This upright joins the shoulder piece of a drum carrier to the lower half of the frame, and lets the frame grow with the player.

Datum: the lower of two M6 wing screws, in its shortest setting.

- The lower bar is flat, 40 mm wide, on the drum side. Its holes are 22 mm apart; the two wing screws are 44 mm apart and must be held by this part without loose nuts.
- A belly plate in the same plane ends 46 mm below the datum.
- The 40 mm high cross plate lies on the player's side, leaning back 10 degrees, its middle 188.5 mm up and 11 mm behind the straight part's rear face. Three M5 bolts hold it: two 8 mm above its middle, 22 mm apart, and one 8 mm below.
- The shoulders lift with 140 N, 140 mm behind the cross plate's middle.
- Rain; low weight; 3,000 a year.

I ignore the help of the belly pad and size the bar for the full 140 N x 140 mm = 19.6 Nm. A flat bar of 6061-T6, 40 x 6 mm, has its weakest section at the two upper cross-plate holes, where 29 mm of width is left: 113 MPa, about half of what the alloy yields at. At 4 mm thick the same sum gives 253 MPa, which is too much.

The lower 157 mm are straight, to lie on the lower bar. The bar ends 36 mm below the datum, 10 mm clear of the belly plate. A 10 degree bend at 60 mm radius, gentle enough for this hard alloy, leads to 78 mm of flat that seats the cross plate.

The wing screws thread straight into the 6 mm of metal, so there are no nuts to lose. The bar is cut, bent, drilled and tapped in a jig, and powder coated with the threads masked.

The model, in CadQuery:

```python
"""Upper bar.

x runs up from the bar's lower end, 36 mm below the datum; z = 0 is the
straight part's rear face, and z points to the drum. STEP_LOW and UPPER_LOW
are heights above the drum's underside.
"""

import math

import cadquery as cq

BAR_WIDE = 40
BAR_T = 6
BAR_ROUND = 8
STEP_LOW = 460
STEP = 22
UPPER_LOW, UPPER_STRAIGHT, UPPER_TILT, UPPER_BEND, UPPER_TOP = 424, 157, 10, 60, 78
CROSS_BOLTS = [(8, -11), (8, 11), (-8, 0)]
CLEAR = {4: 4.5, 5: 5.5, 6: 6.6}
WING_HEIGHTS = (STEP_LOW, STEP_LOW + 2 * STEP)


def on_bend(radius, angle):
    """A point of the bend, by the angle turned so far."""
    a = math.radians(angle)
    return (UPPER_STRAIGHT + radius * math.sin(a), -UPPER_BEND + radius * math.cos(a))


def cross_seat():
    """The middle of the cross plate's face, on the back of the upper bar."""
    tilt = math.radians(UPPER_TILT)
    x, z = on_bend(UPPER_BEND, UPPER_TILT)
    along = UPPER_TOP - BAR_WIDE / 2
    return cq.Plane(
        origin=(x + along * math.cos(tilt), 0, z - along * math.sin(tilt)),
        xDir=(math.cos(tilt), 0, -math.sin(tilt)),
        normal=(math.sin(tilt), 0, math.cos(tilt)),
    )


bar = (
    cq.Workplane("XZ")
    .moveTo(0, 0)
    .hLine(UPPER_STRAIGHT)
    .threePointArc(on_bend(UPPER_BEND, UPPER_TILT / 2), on_bend(UPPER_BEND, UPPER_TILT))
    .polarLine(UPPER_TOP, -UPPER_TILT)
    .polarLine(BAR_T, 90 - UPPER_TILT)
    .polarLine(UPPER_TOP, 180 - UPPER_TILT)
    .threePointArc(on_bend(UPPER_BEND + BAR_T, UPPER_TILT / 2), (UPPER_STRAIGHT, BAR_T))
    .hLineTo(0)
    .close()
    .extrude(BAR_WIDE / 2, both=True)
)
bar = bar.faces("<X or >X").edges("not |Y").fillet(BAR_ROUND)

bar = (
    bar.copyWorkplane(cq.Workplane("XY", origin=(0, 0, BAR_T)))
    .pushPoints([(z - UPPER_LOW, 0) for z in WING_HEIGHTS])
    .hole(2 * 3)  # M6 for the wing screws
)
bar = (
    bar.copyWorkplane(cq.Workplane(cross_seat()).workplane(offset=BAR_T))
    .pushPoints(CROSS_BOLTS)
    .hole(CLEAR[5])
)

result = bar
```
